- Fixed frame that carries the toggle mechanism of a DC circuit breaker.
- Datum: x from the mechanism's middle plane, y along the pole, z up from the breaker's back, mm.
- Sits on a moulded seat at z 8.5, 25 wide, from y −4.5 to 20. M3 screws come up through it at x ±7.5, y 1 and 15; a 3 mm peg at x 0, y 8 locates the frame.
- The moving plates between its sides are 24.6 wide over all. The chamber is 29 wide, and a wall stands at y 24.5.
- A live contact begins at y 25 and lies up to z 13; an insulating rib before it begins at y 21.9 and stands up to z 16. Keep the low front corner back.
- Behind the frame a 10 mm crossbar turns about an axis along x at y/z −10/23, and runs past both sides. Keep the rear edge clear of it below the handle studs.
- Carries three 4 mm cross pins at y/z 19/64, 20.2/45.5 and 13.3/54.0, and on each side a 3 mm handle stud at −4.5/32. All ends must finish flush outside.
- A spring presses the handle onto its studs with 270 N. The hand can load the 13.3/54.0 pin with 180 N.
- 2,000 a year.

Every pivot needs support on both sides of the moving plates, so the frame is a U: two cheeks folded up from a web that lies on the seat. Made of 1.5 mm S355 it is 25 mm inside and 28 mm outside, which clears both the mechanism and the chamber.

Laser cutting and folding suit 2,000 a year. Folding alone wouldn't line up the cheeks' holes, so these are reamed in one pass through both.

Each outer hole edge has a 0.7 mm countersink. The pins' ends are spun into it and finish flush. That leaves 0.8 mm of plain bore. At a handle stud, half of 270 N on 3 × 0.8 mm gives 56 MPa, which is low for this steel.

The web has four holes for clinch nuts, because the screws come from below, and one for the peg. The front edge stays back at y 20, 5 mm from the live contact, and steps out to y 24 only higher up, where the cross pins need metal round them.

The part in FreeCAD (millimetres):

```python
"""Mechanism frame."""

import math
import FreeCAD as App
import Part
from FreeCAD import Vector

HANDLE_PIVOT = (-4.5, 32)
CROSSBAR = (-10, 23)
HOOD_W = 14.4
ARM_H = 10
ARM_STOP = 37
TRIPPED_OPEN = 26
AXLE = 4
LINK_T = 1.5
LINK_GAP = 0.2
TENON = 3
PEENED = 0.7
AXLE_SEAT = 3.97  # a 5/32 inch reamer, for a pressed pin
FRAME_X = HOOD_W / 2 + LINK_GAP + 3 * (LINK_T + LINK_GAP)  # the inner faces of the plates
CRADLE_PIVOT = (19, 64)
CRADLE_TRIP = 12
CRADLE_TAIL = (1.5, 11)
FRAME_SPAN = (-4.5, 24)
FRAME_TOE = 20
FRAME_SEAT = 8.5
FRAME_SCREWS = [(x, y) for x in (-7.5, 7.5) for y in (1, 15)]
FRAME_PEG, FRAME_PEG_AT = 3, (0, 8)
CLINCH = {3: (4.2, 6.3, 1.5), 4: (5.4, 7.9, 2), 5: (6.4, 8.7, 2)}
RIGHT = Vector(1, 0, 0)


def turned(point, angle, about=(0, 0)):
    """A point (y, z), given from a pivot, after a turn about that pivot."""
    c, s = math.cos(math.radians(angle)), math.sin(math.radians(angle))
    return about[0] + point[0] * c - point[1] * s, about[1] + point[0] * s + point[1] * c


FRAME_PINS = [CRADLE_PIVOT, turned((ARM_STOP, (ARM_H + AXLE) / 2), TRIPPED_OPEN, CROSSBAR),  # after a trip the second catches the arms, and the third the cradle's tail; the third is also the handle's stop
              turned((-CRADLE_TAIL[0] - AXLE / 2, -CRADLE_TAIL[1]), -CRADLE_TRIP, CRADLE_PIVOT)]
FRAME_HOLES = [*[(at, AXLE_SEAT) for at in FRAME_PINS], (HANDLE_PIVOT, TENON)]


def countersunk(plate, holes, *faces):
    """The plate with its holes, each at its (y, z), countersunk for riveted ends in the faces at these x."""
    cones = []
    for (y, z), d in holes:
        for x in faces:
            out = math.copysign(1, x)
            cones.append(Part.makeCone(d / 2, d / 2 + PEENED, PEENED, Vector(x - out * PEENED, y, z), RIGHT * out))
    return plate.cut(cones)


def trough(half_width, start, end, bottom, top, radius):
    """A block from y = start to end, with its two lower long edges rounded."""
    block = Part.makeBox(2 * half_width, end - start, top - bottom, Vector(-half_width, start, bottom))
    edges = [e for e in block.Edges if e.BoundBox.YLength > 1 and e.CenterOfMass.z < bottom + 0.01]
    return block.makeFillet(radius, edges)


def stirrup(inside, side, holes, bend=LINK_T, corner=1.5):
    """Two cheeks with the (y, z) outline side, folded from a web that lies beyond the outline's first edge."""
    (start, root), (end, _) = side[:2]
    outside = inside + LINK_T

    outline = Part.makePolygon([Vector(inside, y, z) for y, z in [*side, side[0]]])
    cheek = Part.Face(outline).extrude(RIGHT * LINK_T)
    corners = [e for e in cheek.Edges if e.BoundBox.XLength > LINK_T / 2 and e.CenterOfMass.z > root + 0.1]
    cheek = cheek.makeFillet(corner, corners)

    top = root + 0.2
    web = trough(outside, start, end, root - bend - LINK_T, top, bend + LINK_T)
    web = web.cut(trough(inside, start, end, root - bend, top, bend))

    body = web.multiFuse([cheek, cheek.mirror(Vector(0, 0, 0), RIGHT)]).removeSplitter()
    return body.cut([Part.makeCylinder(d / 2, 2 * outside + 2, Vector(-outside - 1, y, z), RIGHT) for (y, z), d in holes])


def frame_blank():
    """Its front is cut back from the arc chute and the fixed contact."""
    (rear, front), root, catch, top, (y, z) = FRAME_SPAN, FRAME_SEAT + 2 * LINK_T, FRAME_PINS[1][1], CRADLE_PIVOT[1] + 6, HANDLE_PIVOT
    side = [(rear, root), (FRAME_TOE, root), (FRAME_TOE, catch - 9), (front, catch - 3), (front, top - 3), (front - 3, top), (8, top),
            (y - 5, z + 4), (y - 5, z - 2.5), (rear, z - 6)]
    frame = stirrup(FRAME_X, side, FRAME_HOLES)
    holes = [(at, CLINCH[3][0]) for at in FRAME_SCREWS] + [(FRAME_PEG_AT, FRAME_PEG)]
    return frame.cut([Part.makeCylinder(d / 2, LINK_T + 2, Vector(*at, FRAME_SEAT - 1)) for at, d in holes])


result = countersunk(frame_blank(), FRAME_HOLES, -FRAME_X - LINK_T, FRAME_X + LINK_T)
Part.show(result)
```
